- Gives screw threads behind the thin side wall of an insulated chamber, for two latch keepers and a door lock.
- Datum: the wall's front edge (y 0, going back) and its lower edge (z 0, going up).
- The wall is 2.5 mm steel and 980 mm high. Its inner face is free for this piece.
- Keepers: M5 screws at y 25, z 84, 136, 814 and 866.
- Lock: M5 screws at y 16, z 465 and 575.
- Fittings are 4 mm thick and their screws 12 mm long.
- An insulating frame fills y 0 to 8. Foam 76 mm thick is poured behind the wall afterwards, so nothing can be reached later.
- Each keeper takes about 200 N, plus the squeeze of the door's gaskets.
- One per chamber, 12 chambers a year.

A 2.5 mm wall holds only three turns of an M5 thread, and loose nuts could not be reached once the foam is in. One steel strip welded behind the wall carries all six threads and spreads the latch pull over the sheet.

S235 welds readily to the steel wall. The strip is laser-cut, 24 mm wide, 810 mm long and 6 mm thick. The 12 mm screws pass 6.5 mm of fitting and wall, so 5.5 mm engages.

The strip runs from y 9 to 33, which clears the insulating frame by 1 mm and leaves at least 7 mm from any hole's centre to an edge. It ends 14 mm beyond the outer screws. A single strip also keeps the hole pattern in line, where three small plates would each need placing. It takes little of the foam's 76 mm.

The six threads run right through the strip, and left open they would fill with foam, which would leak out through the wall's screw holes. So all six are taped shut from behind after welding, while the strip's back can still be reached. The tape stays in the foam; the screws end 0.5 mm short of it.

The part in CadQuery (millimetres):

```python
"""Keeper strip. The brief's datum, the wall's front and lower edges, lies at y -286 and z -530 here; the wall's inner face is at x 397.5."""

import cadquery as cq

CHAMBER_X = 400
SIDE_T = 2.5
SEAM_Y = -290
WRAP_X = CHAMBER_X - SIDE_T
LATCH_Y = -325
LATCH_REACH = 60
LATCH_PLACES = [(LATCH_Y, z) for z in (310, -420)]
KEEPER_BOLTS = [(LATCH_REACH + 4, y) for y in (-26, 26)]
TONGUE_OFF = 40
SWITCH_AT = (SEAM_Y + TONGUE_OFF / 2, -10)
SWITCH_BOLTS = [(0, y) for y in (-55, 55)]
BOLT_M = 5
STRIP_T = 6
STRIP_Z = (-460, 350)
KEEPER_STRIP = (-277, -253)
KEEPER_SETS = [*((KEEPER_BOLTS, at) for at in LATCH_PLACES), (SWITCH_BOLTS, SWITCH_AT)]
KEEPER_THREADS = [(at[0] + x, at[1] + y) for bolts, at in KEEPER_SETS for x, y in bolts]


def backing_strip(ys, holes):
    wall = cq.Workplane("YZ", origin=(WRAP_X, 0, 0))
    strip = (
        wall.center(sum(ys) / 2, sum(STRIP_Z) / 2)
        .rect(ys[1] - ys[0], STRIP_Z[1] - STRIP_Z[0])
        .extrude(-STRIP_T)
        .edges("|X")
        .fillet(4)
    )
    threads = (
        cq.Workplane("YZ", origin=(WRAP_X, 0, 0))
        .pushPoints(holes)
        .circle(BOLT_M / 2)
        .extrude(-STRIP_T)
    )
    return strip.cut(threads)


result = backing_strip(KEEPER_STRIP, KEEPER_THREADS)  # once welded, its threads are taped shut from behind against the foam
```
